Seal wanted for the bottom lid of a robot gripper's housing, to keep out cutting fluid at IP65.

- Lid: flat aluminium, 62.8 mm across and only 2.5 mm thick, in a 63 mm bore. Four round pockets in its outer face, 11 mm across on a 50 mm circle at 45°, 135°, 225° and 315°, leave just 0.8 mm there.
- Seat in the housing: a flat ring from 49 mm to 63 mm. It is broken on the inside by two notches that reach 27.5 mm from the axis: 11 mm wide at 180° and 6.4 mm wide at 225°.
- Six M2.5 screws on a 56 mm circle, at 22.5°, 90°, 157.5° and opposite. They pass through the seal and are tightened to 0.25 N m.
- Thickness when squeezed: 0.65 mm.
- The lid must not bow so far between screws that the seal goes slack.
- 800 a year, and the lid is opened for service.

A gasket that covered the whole seat would need more force than a 2.5 mm lid can pass on between its screws. So I make it a narrow band, 2.5 mm wide, along the outer edge. Its inner radius is 28.8 mm, which clears both notches at 27.5 mm, so the sealing line is never interrupted.

The lid's pockets reach 30.5 mm from the axis, so they thin it over most of the band's width, and in the long gaps between screws. That is where it will bow most, and I have no sum for it. On the first lid, measure the depth of its rim beside a pocket and beside a screw: the difference must stay well under the 0.15 mm of squeeze.

The screws sit just inside that band and would leak through their holes. Each gets an eye 7 mm across, with about 2 mm of rubber round its 2.9 mm hole, joined to the band with 1 mm radii so that it doesn't tear when lifted out.

NBR stands cutting oils. A 0.8 mm sheet of 70 Shore A squeezed to 0.65 mm gives 19%. A laser cuts the outline from sheet, which needs no tool for 800 a year.

CAD program (OpenSCAD, mm):

```openscad
// Cover gasket.

$fn = 192;

CLEAR_2_5 = 2.9;  // clearance hole
COVER_PCD = 56;
COVER_SCREW_ANGLES = [for (middle = [90, 270], side = [-1, 0, 1]) middle + side * 67.5];  // the cover fits two ways, which are alike
COVER_GASKET_D = 62.6;
COVER_GASKET_T = 0.8;
// a narrow band, which the thin cover squeezes all round, with an eye for each screw
COVER_GASKET_W = 2.5;
COVER_EYE_D = 7;
COVER_EYE_ROOT_R = 1;

module at_screws() {
    for (a = COVER_SCREW_ANGLES)
        rotate(a) translate([COVER_PCD / 2, 0]) children();
}

// Inside the band, and round the screws' eyes.
module gasket_opening() {
    offset(r = COVER_EYE_ROOT_R) offset(delta = -COVER_EYE_ROOT_R)
        difference() {
            circle(d = COVER_GASKET_D - 2 * COVER_GASKET_W);
            at_screws() circle(d = COVER_EYE_D);
        }
}

module gasket() {
    linear_extrude(COVER_GASKET_T)
        difference() {
            circle(d = COVER_GASKET_D);
            gasket_opening();
            at_screws() circle(d = CLEAR_2_5);
        }
}

gasket();
```
